Below the blades of a turbomolecular pump, a plain rotor skirt drives gas down to the exhaust, and this fixed ring around it must guide the gas and build pressure up to 2 mbar. The skirt is 212 mm across and turns at 25,000 rpm, anticlockwise seen from above; speed and heat add up to 0.55 mm to its radius, and it can shift 0.15 mm sideways. Heights are from the seat in the base: the skirt ends at -58 mm, rotor blades sweep above +12 mm, and the exhaust channel's floor is at -76 mm. The base has a 276 mm bore below the seat, a 307 mm bore above it, and six M5 threads on a 292 mm circle. Chlorine and fluorinated gases pass through. We need 1,500 a year.

The bore is 214 mm, a gap of 1 mm. Growth and shift take 0.70 mm of it, and the ring can sit 0.1 mm off centre in the base, so about 0.2 mm always remains.

Eight spiral grooves, each 36° wide with 9° lands, twist 100° over the 68 mm height, a slope of about 20°. They are left-handed, so a skirt turning anticlockwise drags the gas down. Depth falls from 7 mm at the top to 3 mm at the foot, because the gas takes less room as its pressure rises. Both ends are open, for the gas and for the cutter.

The ring is turned from 6061-T6, then grooved on five axes and nickel plated against the process gas. A 275.8 mm body centres it in the base. The flange is only 4 mm thick, so the M5 heads end at +9 mm, 3 mm under the blades. A collar carries the grooves up to +10 mm, with 5 mm of wall behind them.

The part in build123d (millimetres):

```python
"""Drag stator. Its z = 0 is the ring's foot, 58 mm below the seat in the base."""

from math import cos, dist, radians, sin, tan
from build123d import *

DOWN = (0, 0, -1)
ON, UNDER = (Align.CENTER, Align.CENTER, Align.MIN), (Align.CENTER, Align.CENTER, Align.MAX)


def polar(r, angle, z=0):
    return (round(r * cos(radians(angle)), 12), round(r * sin(radians(angle)), 12), z)


def circle_of(n, r, z, start=0):
    return [polar(r, start + 360 * k / n, z) for k in range(n)]


def section(*corners, edge=0.4, datum=0):
    """Half section (r, z), anticlockwise. Square outside corners are broken by edge, or by a corner's third number."""
    points = []
    for a, b, c in zip(corners[-1:] + corners[:-1], corners, corners[1:] + corners[:1]):
        ways = [((p[0] - b[0]) / dist(p[:2], b[:2]), (p[1] - b[1]) / dist(p[:2], b[:2])) for p in (a, c)]
        square = b[0] > 0 and ways[0][1] * ways[1][0] - ways[0][0] * ways[1][1] > 0.99
        size = b[2] if len(b) > 2 else edge * square
        points += [(round(b[0] + size * u, 3), round(b[1] + size * v - datum, 3)) for u, v in ways[:2 if size else 1]]
    return points


def holes(places, along, d, depth, **more):
    return {"holes": places, "along": along, "d": d, "depth": depth, **more}


SKIRT_R = 106
SKIRT_GAP = 1
Z_SKIRT = 158
Z_DRAG, DRAG_R, DRAG_T, DRAG_FLANGE, GROOVE_R, GROOVES, GROOVE_A, GROOVE_TWIST = 216, 138, 10, 4, SKIRT_R + 8, 8, 36, 100
GROOVE_TAPER = 4  # shallower toward the exhaust, to build pressure
DRAG_SCREWS = (6, 146)
DRAG_H = Z_DRAG + DRAG_T - Z_SKIRT
DRAG = section((SKIRT_R + SKIRT_GAP, Z_SKIRT, 0), (DRAG_R - 0.1, Z_SKIRT), (DRAG_R - 0.1, Z_DRAG), (153, Z_DRAG), (153, Z_DRAG + DRAG_FLANGE),
               (GROOVE_R + 5, Z_DRAG + DRAG_FLANGE), (GROOVE_R + 5, Z_DRAG + DRAG_T), (SKIRT_R + SKIRT_GAP, Z_DRAG + DRAG_T, 0), datum=Z_SKIRT)
DRAG_HOLES = [holes(circle_of(*DRAG_SCREWS, Z_DRAG + DRAG_FLANGE - Z_SKIRT, 25), DOWN, 5.5, DRAG_FLANGE + 1)]


def revolved(points, mode=Mode.ADD):
    with BuildSketch(Plane.XZ) as sketch:
        Polygon(*points, align=None)
    revolve(sketch.sketch, Axis.Z, mode=mode)


def drill(*patterns):
    for h in patterns:
        r, depth = h["d"] / 2, h["depth"]
        steps = [h["counterbore"]] if "counterbore" in h else []
        steps += [(h["tap"], h["tap_depth"])] if "tap" in h else []
        with BuildPart(mode=Mode.PRIVATE) as cutter:
            revolved([(0, -depth - (r / tan(radians(h.get("angle", 140) / 2)) if r < 13 else 0)), (r, -depth), (r, 0), (0, 0)])
            for d, length in steps:
                Cylinder(d / 2, length, align=UNDER)
            if "countersink" in h:
                Cone(0, h["countersink"] / 2, h["countersink"] / 2, align=UNDER)
        with Locations(*[Plane(p, z_dir=-Vector(h["along"])) for p in h["holes"]]):
            add(cutter.part, mode=Mode.SUBTRACT)


inner, outer = SKIRT_R - 2, GROOVE_R + 3
with BuildSketch() as land:
    Polygon(*[polar(r, a)[:2] for r, a in ((inner, GROOVE_A), (outer, GROOVE_A), (outer, 360 / GROOVES), (inner, 360 / GROOVES))], align=None)
spiral = Solid.extrude_linear_with_rotation(land.face(), (0, 0, 0), (0, 0, DRAG_H), -GROOVE_TWIST)  # left hand: the skirt drags gas down
with BuildPart() as stator:
    revolved(DRAG)
    Cone(GROOVE_R - GROOVE_TAPER, GROOVE_R, DRAG_H, align=ON, mode=Mode.SUBTRACT)
    with PolarLocations(0, GROOVES, 4):
        add(spiral)
    Hole(SKIRT_R + SKIRT_GAP)
    drill(*DRAG_HOLES)

result = stator.part
```
